- Holds a camera and a line laser in fixed relation inside a robot's sensor head.
- Datum: the rear mounting face and the head's floor; distances run forward and up.
- Rear: a 12 mm plate, held by three M6 screws from behind, 80, 130 and 180 mm up.
- Camera centre: 67 mm forward, 98 mm up, tilted 2 degrees to look toward the laser line. Laser centre: 275 mm forward, 110 mm up, upright. Each bolts on sideways by four M5 screws, 40 × 60 mm apart, and is 64 mm long.
- The head's cover rests on this part 207 mm up, with M5 screws from above at 40 and 235 mm.
- The cover's nose is about 355 mm forward.
- Load: 3 kg of instruments in 3 g jolts from any side.
- 30 a year.

The measurement depends on the angle between camera and laser, so both bolt to one face of one plate. Laser cutting gives the outline, and the screw holes set the camera's 2 degree tilt without any wedge. The M5 screws have 0.5 mm of play in their 5.5 mm holes, which lets each instrument turn 0.4 degrees either way, so the pair must be calibrated after the screws are tight, and again whenever an instrument has been loosened.

The plate is 6061-T6, 10 mm thick. The thickness comes from the rear edge, where M6 threads are tapped into it and 2 mm must remain on each side. Bending is small: a 3 g jolt from the side gives about 15 N m at the rear, or 5 MPa, and about 6 MPa above and below the window.

It reaches 310 mm forward, past the laser's screws and short of the cover's nose. A window of 96 × 144 mm between the two instruments saves nearly 0.4 kg at the end of the boom. The top edge takes the cover's two screws, so the cover needs no frame of its own.

The part in CadQuery (millimetres):

```python
"""Head spine. Carries camera and laser.
The rear mounting face lies at x = -1195 and the head's floor at y = 1580; forward is -x and up is +y."""

import math
import cadquery as cq

SIDES = (1, -1)
PITCH = {3: 0.5, 4: 0.7, 5: 0.8, 6: 1, 8: 1.25, 10: 1.5, 12: 1.75, 16: 2}
CLEAR = {3: 3.4, 4: 4.5, 5: 5.5, 6: 6.6, 8: 9, 10: 11, 12: 12.5, 16: 16.5}


def polar(radius, angle, centre=(0, 0)):
    return centre[0] + radius * math.cos(math.radians(angle)), centre[1] + radius * math.sin(math.radians(angle))


def corners_of(x, y):
    return [(i * x, j * y) for i in SIDES for j in SIDES]


HEAD_SCREW_Y = -1189
HEAD_BACK_T = 12
SPINE_T = 10
SPINE_END = -1505
SPINE_Z = (1580, 1787)
SPINE_BACK_ZS, SPINE_SCREW_YS = (1660, 1710, 1760), (-1235, -1430)
CAMERA_AT, CAMERA_TILT, LASER_AT = (-1262, 1678), -2, (-1470, 1690)  # the camera's lens ends close above a glass in the head's floor
OPTIC_SCREWS = corners_of(20, 30)


def tap(body, size, points, way, depth):
    """Blind tapped holes: the thread, three pitches of drilled core and the drill's point."""
    core, floor = (size - PITCH[size]) / 2, depth + 3 * PITCH[size]
    tool = (
        cq.Workplane("XZ")
        .polyline([(0, 0), (size / 2, 0), (size / 2, depth), (core, depth), (core, floor), (0, floor + 0.6 * core)])
        .close()
        .revolve(360, (0, 0, 0), (0, 1, 0))
        .val()
    )
    for p in points:
        place = cq.Plane(origin=p, xDir=(0, 0, 1), normal=way)
        body = body.cut(cq.Workplane(obj=tool.moved(place.location)))
    return body


def optic_screws(centre, tilt):
    return [polar(math.hypot(x, y), math.degrees(math.atan2(y, x)) + tilt, centre) for x, y in OPTIC_SCREWS]


back, (foot, top) = HEAD_SCREW_Y - HEAD_BACK_T / 2, SPINE_Z

spine = (
    cq.Workplane("XY")
    .polyline([
        (back, foot + 30),
        (back, top),
        (SPINE_END + 30, top),
        (SPINE_END, top - 35),
        (SPINE_END, foot + 50),
        (SPINE_END + 50, foot),
        (back - 25, foot),
    ])
    .close()
    .extrude(SPINE_T / 2, both=True)
    .edges("|Z and <X")
    .fillet(10)
)

window = cq.Workplane("XY").box(96, 144, SPINE_T).edges("|Z").fillet(15).translate((-1370, 1684, 0))
screws = (
    cq.Workplane("XY")
    .pushPoints(optic_screws(CAMERA_AT, CAMERA_TILT) + optic_screws(LASER_AT, 0))
    .circle(CLEAR[5] / 2)
    .extrude(SPINE_T, both=True)
)
spine = spine.cut(window).cut(screws)

spine = tap(spine, 6, [(back, z, 0) for z in SPINE_BACK_ZS], (-1, 0, 0), 16)
spine = tap(spine, 5, [(y, top, 0) for y in SPINE_SCREW_YS], (0, -1, 0), 12)

result = spine
```
